- Feeler that finds each test tube as a rack turns past. Origin on its upright pivot at the arm's underside; the tubes travel toward +x, but about 20 degrees toward -y.
- Pin: 3 mm, free from +3.8 to +22.5. A circuit board at +7 leaves an 8 mm wide notch round it.
- Tubes, 12 to 30 mm, pass on the -y side with rims at -7, and leave the feeler a lane 5 mm wide. Each turns the feeler; it must fall back as a 30 mm tube's centre reaches (12.2, -6.5), under the outlet that fills it.
- The arm swings freely, and a light spring leans it toward -y, so that the feeler rests against the tubes and the arm gives way to them.
- Stop peg: 4 mm, at (-18, 0), reaching down to +15; allows 8 degrees.
- Return spring: 0.14 N at (-3, -9), height +16.
- Steel flag: foot top at +15, with a 1.7 mm hole at (-38, 0) and a 2.5 mm hole at (-33, 0) for a 2.2 mm screw.
- Load: 10 N sideways at -7.
- 1,500 a year.

With only 0.14 N to bring it back, the feeler must be light and run freely. Acetal does both, and moulding gives blade, hub and tail in one piece. The 3.1 mm bore is drilled afterwards.

The blade is about 2 mm thick where it runs in the lane, and hangs from -2 to -17, past the rims. It has two shallow wings that meet at a knee. A tube runs along them, turns the blade and rolls off the front tip at (10.5, 7.3). Once the blade is back, the centre of a 30 mm tube can lie no nearer the tip than 15 + 1 = 16 mm, but (12.2, -6.5) is only 13.9 mm from it. So the tube stops about 2 mm off the required point, with the outlet still well inside its mouth. To stop it on the point, the arm must hold the pivot, and its own wall behind the blade, 2.1 mm further toward +y for tubes of this size: the outlet then lies at (12.2, -8.6) from the pivot, 16 mm from the tip. A 0.3 mm step at -7 shows the user where to set the rims.

The hub is 18.4 mm long, which leaves 0.3 mm of end play and keeps a low push from cocking it. At 6.2 mm across it passes the board's notch. Ten newtons bend the stem with 10 x 22 = 220 N mm, about 35 MPa where it meets the shelf.

A window in the tail takes the stop peg. The tail ends in a small peg and a screw boss for the flag.

The part in CadQuery (millimetres):

```python
"""Tube sensor."""

import math
import cadquery as cq

PIN_DRAFT = 0.6  # degrees on ribs, bosses and core pins
SMALL_SCREW = 2.2
PILOT = {3.9: 3.1, 2.2: 1.75}
BOSS_D = {3.9: 7.6, 2.2: 4.6}
END_PLAY = 0.3
LINK_PEG_D = 4
BLADE_KNEE, BLADE_ENDS, BLADE_Z, BLADE_T, MARK_Z, MARK_DEPTH = (2.5, 10.3), [(-12, 13.7), (10.5, 7.3)], (-17, -2), 2.5, -7, 0.3  # knee and mark
SENSOR_TURN = 8
SENSOR_STEM = (3, 6.5)
SENSOR_SEAT_Z = 22.5
SENSOR_CLIP_Z = 3.2
SENSOR_CLIP_T = 0.6
SENSOR_HUB_D, SENSOR_BORE, SENSOR_PAD_D = 6.2, 3.1, 7
BEAM_Z, BEAM_W, WINDOW_X, WINDOW_L, WINDOW_RIM, SHUT_OFF = (15, 17.5), 5, -18, 5, 2, 5
FLAG_X = -41.5
FLAG_T = 0.5
FLAG_PEG_X = -38
FLAG_PEG_D = 1.6
FLAG_SCREW_X = -33
FLAG_BOSS_TOP = 23
HOOK_AT, HOOK_ANGLE, HOOK_HOLE_D, HOOK_EDGE = (-3, -9), 15, 1.5, 1.8


def slope(degrees):
    return math.tan(math.radians(degrees))


def turned(at, degrees):
    """A place in the XY plane, turned about z."""
    return cq.Location((*at, 0), (0, 0, 1), degrees)


def point(place, x, y):
    """The XY position of a point given in the frame of a place."""
    return (place * cq.Location((x, y, 0))).toTuple()[0][:2]


WINDOW_Y = (-LINK_PEG_D / 2, LINK_PEG_D / 2 - WINDOW_X * math.sin(math.radians(SENSOR_TURN)))
HOOK = turned(HOOK_AT, HOOK_ANGLE)


def rod(d, z0, z1, at=(0, 0)):
    """A plain cylinder between two heights."""
    return cq.Workplane("XY", origin=(*at, z0)).circle(d / 2).extrude(z1 - z0)


def boss(d, root, tip, at=(0, 0)):
    """A drafted boss or cored hole, d across at its tip."""
    length = abs(tip - root)
    direction = cq.Vector(0, 0, 1 if tip > root else -1)
    return cq.Workplane(obj=cq.Solid.makeCone(d / 2 + length * slope(PIN_DRAFT), d / 2, length, cq.Vector(*at, root), direction))


SENSOR_FOOT, SENSOR_TOP = SENSOR_CLIP_Z + SENSOR_CLIP_T, SENSOR_SEAT_Z - END_PLAY


def wing_angles():
    return [math.atan2(y - BLADE_KNEE[1], x - BLADE_KNEE[0]) for x, y in BLADE_ENDS]


def wings():
    """For each wing of the blade its place, with x from the knee outward, and its length."""
    return [(turned(BLADE_KNEE, math.degrees(angle)), math.dist(end, BLADE_KNEE)) for angle, end in zip(wing_angles(), BLADE_ENDS)]


def blade_outline(z, r):
    """The round-ended outline of both wings at a height, r to each side of their centre lines."""
    (rear, rear_length), (front, front_length) = wings()
    rear_angle, front_angle = wing_angles()
    middle = turned(BLADE_KNEE, math.degrees((rear_angle + front_angle) / 2))
    half_bend = (rear_angle - front_angle - math.pi) / 2
    return (
        cq.Workplane("XY", origin=(0, 0, z))
        .moveTo(*point(rear, 0, -r))
        .lineTo(*point(rear, rear_length, -r))
        .threePointArc(point(rear, rear_length + r, 0), point(rear, rear_length, r))
        .lineTo(*point(middle, -r / math.cos(half_bend), 0))  # inner corner of the knee
        .lineTo(*point(front, front_length, -r))
        .threePointArc(point(front, front_length + r, 0), point(front, front_length, r))
        .lineTo(*point(front, 0, r))
        .threePointArc(point(middle, r, 0), point(rear, 0, -r))
        .close()
        .val()
    )


def blade_reliefs():
    """The room above the wings, where they pass under the arm; the wall between is the stem."""
    height = BEAM_Z[0] - BLADE_Z[1]
    growth = 2 * height * slope(SHUT_OFF)
    reliefs = cq.Workplane("XY")
    for (place, length), stem in zip(wings(), SENSOR_STEM):
        relief = (
            cq.Workplane(cq.Plane(place * cq.Location((stem + length / 2, 0, BLADE_Z[1]))))
            .rect(length, BLADE_T + 0.4)
            .workplane(offset=height)
            .rect(length + growth, BLADE_T + 0.4 + growth)
            .loft(ruled=True)
        )
        reliefs = reliefs.add(relief)
    return reliefs.combine()


BEAM_END = FLAG_X + 1.5 * FLAG_T


def sensor_blank():
    """The sensor without its bore."""
    low, high = BEAM_Z
    far, near = WINDOW_Y
    (rear, _), (front, _) = wings()
    neck = [stem - (low - BLADE_Z[1]) * slope(SHUT_OFF) - 0.2 for stem in SENSOR_STEM]
    draft = (low - BLADE_Z[0]) * slope(PIN_DRAFT)

    blade = cq.Workplane(
        obj=cq.Solid.makeLoft([blade_outline(low, BLADE_T / 2), blade_outline(BLADE_Z[0], BLADE_T / 2 - draft)], True)
    ).cut(blade_reliefs())

    # The step that is set level with the rims of the tubes
    mark = (
        cq.Workplane(cq.Plane(rear * cq.Location((BLADE_T - FLAG_X / 2, draft + MARK_DEPTH - BLADE_T, BLADE_Z[0]))))
        .rect(-FLAG_X, BLADE_T)
        .extrude(MARK_Z - BLADE_Z[0], taper=PIN_DRAFT)
    )
    blade = blade.cut(mark)

    # Shelf from the stem to the pivot, the beam with its window for the stop peg, and the spring's eye
    corners = [point(place, run, side * BLADE_T / 2) for place, run in ((front, neck[1]), (rear, neck[0])) for side in (-1, 1)]
    outline = [
        (SENSOR_PAD_D / 2, 0),
        *corners,
        (-SENSOR_PAD_D / 2, near + WINDOW_RIM),
        (WINDOW_X - WINDOW_L, near + WINDOW_RIM),
        (WINDOW_X - 2 * WINDOW_L, BEAM_W / 2),
        (BEAM_END, BEAM_W / 2),
        (BEAM_END, -BEAM_W / 2),
        (WINDOW_X - 2 * WINDOW_L, -BEAM_W / 2),
        (WINDOW_X - WINDOW_L, far - WINDOW_RIM),
        (0, far - WINDOW_RIM),
    ]
    hook = (
        cq.Workplane(cq.Plane(HOOK * cq.Location((0, -HOOK_EDGE - HOOK_AT[1] / 2, low))))
        .rect(2 * HOOK_EDGE, -HOOK_AT[1])
        .extrude(high - low)
    )
    window = (
        cq.Workplane("XY", origin=(WINDOW_X, (near + far) / 2, low))
        .rect(WINDOW_L, near - far)
        .extrude(high - low)
    )
    shelf = (
        cq.Workplane("XY", origin=(0, 0, low))
        .polyline(outline)
        .close()
        .extrude(high - low)
        .union(rod(SENSOR_PAD_D, low, high))
        .cut(window)
        .union(hook)
        .cut(rod(HOOK_HOLE_D, low, high, HOOK_AT))
    )

    # The hub reaches down toward the blade, so that a tube's push hardly cocks it; a peg and a screw boss take the flag
    return (
        shelf.union(blade)
        .union(boss(SENSOR_HUB_D, high, SENSOR_TOP))
        .union(boss(SENSOR_HUB_D, low, SENSOR_FOOT))
        .union(rod(FLAG_PEG_D, low - 2 * FLAG_T, low, (FLAG_PEG_X, 0)))
        .union(boss(BOSS_D[SMALL_SCREW], high, FLAG_BOSS_TOP, (FLAG_SCREW_X, 0)))
        .cut(boss(PILOT[SMALL_SCREW] - 0.1, low, FLAG_BOSS_TOP, (FLAG_SCREW_X, 0)))
    )


result = sensor_blank().cut(rod(SENSOR_BORE, SENSOR_FOOT, SENSOR_TOP))
```
